All power and signal cables of a robot plug in at the rear of its base, on this part. It closes a 300 × 100 mm window that lies in a 348 × 148 mm recess, over a gasket; from the window's centre, M6 threads are at x −161, 0 and 161, y ±61. It carries two bulkhead connectors, each with a 140 × 43 mm flange, a body that needs a 112 × 35 mm opening, and four M4 screws on 130 × 32 mm, and also an M6 earth stud. Plugs are pushed and pulled by hand, water may splash, and 150 are built a year.

Both connectors must fit inside the window with room for the cover screws. I stack them at x −60, y ±26. That leaves 9 mm between their flanges and about 8 mm to the heads of the M6 screws, and keeps the right-hand side free for the earth stud at x 90.

The plate measures 344 × 144 mm, 2 mm inside the recess all round. It is 4 mm thick so that the M4 screws can be tapped straight into it, with one diameter of thread and no loose nuts behind. Mild steel is stiff enough for hand-pushed plugs and gives a sound earth. The laser cuts outline and openings, the stud's hole is drilled to size for a press fit, and the threads and earth point are masked before painting.

CAD program (build123d, mm):

```python
"""Connector plate."""

import math
from collections import namedtuple
from build123d import *

Thread = namedtuple("Thread", "pitch core clear head key sink")
METRIC = {3: Thread(0.5, 2.5, 3.4, 5.5, 2.5, 6.5), 4: Thread(0.7, 3.3, 4.5, 7, 3, 8), 5: Thread(0.8, 4.2, 5.5, 8.5, 4, 10), 6: Thread(1, 5, 6.6, 10, 5, 11),
          8: Thread(1.25, 6.8, 9, 13, 6, 15), 10: Thread(1.5, 8.5, 11, 16, 8, 18), 12: Thread(1.75, 10.2, 13.5, 18, 10, 20),
          16: Thread(2, 14, 17.5, 24, 14, 26), 20: Thread(2.5, 17.5, 22, 30, 17, 33)}
REAR_WINDOW = (300, 100)
WINDOW_RIM = 22
PANEL_T = 4
CONNECTORS, EARTH_AT = [(-60, 26), (-60, -26)], (90, 0)  # on the rear plate: power, signals
CONNECTOR_CUT = (112, 35)
CONNECTOR_HOLES = (130, 32)


def belt(circles, inset=0):
    """The face inside a belt that runs anticlockwise round circles (x, y, r); with r under 0 it passes inside of that one."""
    circles = [(Vector(x, y), r - inset) for x, y, r in circles]
    runs = []
    for (a, ra), (b, rb) in zip(circles, circles[1:] + circles[:1]):
        out = (b - a).normalized().rotate(Axis.Z, -math.degrees(math.acos((ra - rb) / (b - a).length)))
        runs.append((a + out * ra, b + out * rb))
    with BuildSketch(mode=Mode.PRIVATE) as face:
        with BuildLine():
            for (start, end), (after, _) in zip(runs, runs[1:] + runs[:1]):
                Line(start, end)
                if (after - end).length > 1e-6:
                    TangentArc(end, after, tangent=end - start)
        make_face()
    return face.sketch.face() if face.sketch.face().normal_at().Z > 0 else -face.sketch.face()


def polygon(corners, inset=0):
    """The face inside corners (x, y) or (x, y, radius); inset moves every side inward."""
    points = [Vector(c[0], c[1]) for c in corners]
    if sum(a.cross(b).Z for a, b in zip(points, points[1:] + points[:1])) < 0:
        return polygon(corners[::-1], inset)
    circles = []
    for k, corner in enumerate(corners):
        a, b = (points[k] - points[k - 1]).normalized(), (points[(k + 1) % len(points)] - points[k]).normalized()
        left = math.copysign(1, a.cross(b).Z)
        r = left * max(corner[2] - left * inset, 4) if len(corner) > 2 else 0
        centre = points[k] + (a + b).rotate(Axis.Z, 90) * ((r + inset) / (1 + a.dot(b)))
        circles.append((centre.X, centre.Y, r))
    return belt(circles)


def oblong(length, width, r, x=0, y=0):
    return polygon([(x + i * length / 2, y + j * width / 2, r) for i, j in ((-1, -1), (1, -1), (1, 1), (-1, 1))])


def disc(x, y, r):
    return Pos(x, y) * Face(Wire.make_circle(r))


def window_screws(window):
    return [(i * (window[0] + WINDOW_RIM) / 2, j * (window[1] + WINDOW_RIM) / 2) for i in (-1, 0, 1) for j in (-1, 1)]


Plate = namedtuple("Plate", "outline thickness windows holes taps", defaults=((), (), ()))
grid = lambda size, at=(0, 0): [(at[0] + i * size[0] / 2, at[1] + j * size[1] / 2) for i in (-1, 1) for j in (-1, 1)]
passing = lambda points, m: [(x, y, METRIC[m].clear) for x, y in points]
rim_of = lambda window: oblong(window[0] + 2 * WINDOW_RIM, window[1] + 2 * WINDOW_RIM, 10)
CONNECTOR_SCREWS = [p for at in CONNECTORS for p in grid(CONNECTOR_HOLES, at)]
CONNECTOR_PLATE = Plate(rim_of(REAR_WINDOW), PANEL_T, [oblong(*CONNECTOR_CUT, 2, *at) for at in CONNECTORS], [*passing(window_screws(REAR_WINDOW), 6), (*EARTH_AT, 6)], [(x, y, 4) for x, y in CONNECTOR_SCREWS])
plate = CONNECTOR_PLATE

with BuildPart() as sheet:
    with BuildSketch():
        add(plate.outline)
        for window in (*plate.windows, *(disc(x, y, d / 2) for x, y, d in (*plate.holes, *plate.taps))):
            add(window, mode=Mode.SUBTRACT)
    extrude(amount=plate.thickness, dir=(0, 0, 1))

result = sheet.part
```
